A tethered underwater vehicle needs a piece that takes the tether's pull into its frame, 100 a year, in fresh water. Measured aft from the forward of two 10 mm thick plastic supports with flat tops, there are M4 threads at 0 and 48 mm, 15 mm either side of the centre line; a tether drum hangs below from two M4 bolts at 109 mm, 18 mm either side, and its 20 mm wide neck rises through the centre from 101 mm on. A foam block 64 mm wide lies flat on top, held by two M3 screws at 16 mm, 21.5 mm either side, and a 120 N snatch on the tether lifts the two drum bolts with 160 N together.

All the fixings lie in one plane, so a flat plate does it, laser-cut from 5 mm 6061-T6 and anodised. The block lies on it, so the M4 holes are countersunk and their heads finish flush. The block's M3 screws get 5 mm of thread in the plate itself.

Behind the aft support the plate becomes a fork. Its 24 mm opening clears the neck by 2 mm a side. Each prong carries 80 N on a 45 mm lever to where the root's 6 mm radius begins, and is 13.8 mm wide there: 80 × 45 / (13.8 × 5² / 6) = 63 MPa, about a quarter of yield.

The lever puts 160 × 109 / 48 = 363 N on the aft pair of screws, so a solid bridge 20 mm long surrounds them. Between the supports a window saves about 10 g high on the vehicle. The plate is 52 mm wide and stays hidden under the block.

CAD program (CadQuery, mm):

```python
"""Tether anchor. y runs aft, with the middle of the forward support at y = 40; z = 0 on the supports' flat tops."""

import cadquery as cq

CLEAR = {2: 2.2, 2.5: 2.9, 3: 3.4, 3.5: 3.9, 4: 4.5}  # clearance holes
SINK = {3: 6.72, 4: 8.96}  # heads and countersinks to ISO 10642
SADDLE_Y = (40, 88)
BLOCK_SCREW_X = 21.5
BLOCK_SCREW_Y = 56
ANCHOR_T, ANCHOR_W, ANCHOR_EDGE, ANCHOR_SCREW_X, ANCHOR_BRIDGE, PRONG_X, FORK_R = 5, 52, 7, 15, 20, (12, 24), 6
DRUM_BOLT_Y = 149
DRUM_BOLT_X = sum(PRONG_X) / 2
SIDES = (1, -1)  # port, starboard
ANCHOR_SCREWS = [(s * ANCHOR_SCREW_X, y) for y in SADDLE_Y for s in SIDES]
DRUM_BOLTS = [(s * DRUM_BOLT_X, DRUM_BOLT_Y) for s in SIDES]
BLOCK_THREADS = [(s * BLOCK_SCREW_X, BLOCK_SCREW_Y) for s in SIDES]


def rounded_block(y, width, length):
    return (
        cq.Workplane("XY")
        .center(0, y)
        .rect(width, length)
        .extrude(ANCHOR_T)
        .edges("|Z")
        .fillet(FORK_R)
    )


def anchor_blank():
    fore, tip, (inner, outer) = SADDLE_Y[0] - ANCHOR_EDGE, DRUM_BOLT_Y + ANCHOR_EDGE, PRONG_X
    window, fork = (SADDLE_Y[0] + ANCHOR_EDGE, SADDLE_Y[1] - ANCHOR_BRIDGE / 2), SADDLE_Y[1] + ANCHOR_BRIDGE / 2
    return (
        cq.Workplane("XY")
        .polyline([
            (-ANCHOR_W / 2, fore), (ANCHOR_W / 2, fore), (ANCHOR_W / 2, fork),
            (outer, tip), (-outer, tip), (-ANCHOR_W / 2, fork),
        ])
        .close()
        .extrude(ANCHOR_T)
        .cut(rounded_block(sum(window) / 2, 2 * inner, window[1] - window[0]))
        .cut(rounded_block(tip, 2 * inner, 2 * (tip - fork)))
        .edges("|Z and (<Y or >Y)")
        .fillet(3)
    )


result = (
    anchor_blank()
    .faces(">Z")
    .workplane(origin=(0, 0, ANCHOR_T))
    .pushPoints(ANCHOR_SCREWS + DRUM_BOLTS)
    .cskHole(CLEAR[4], SINK[4], 90)
    .pushPoints(BLOCK_THREADS)
    .hole(3)
)
```
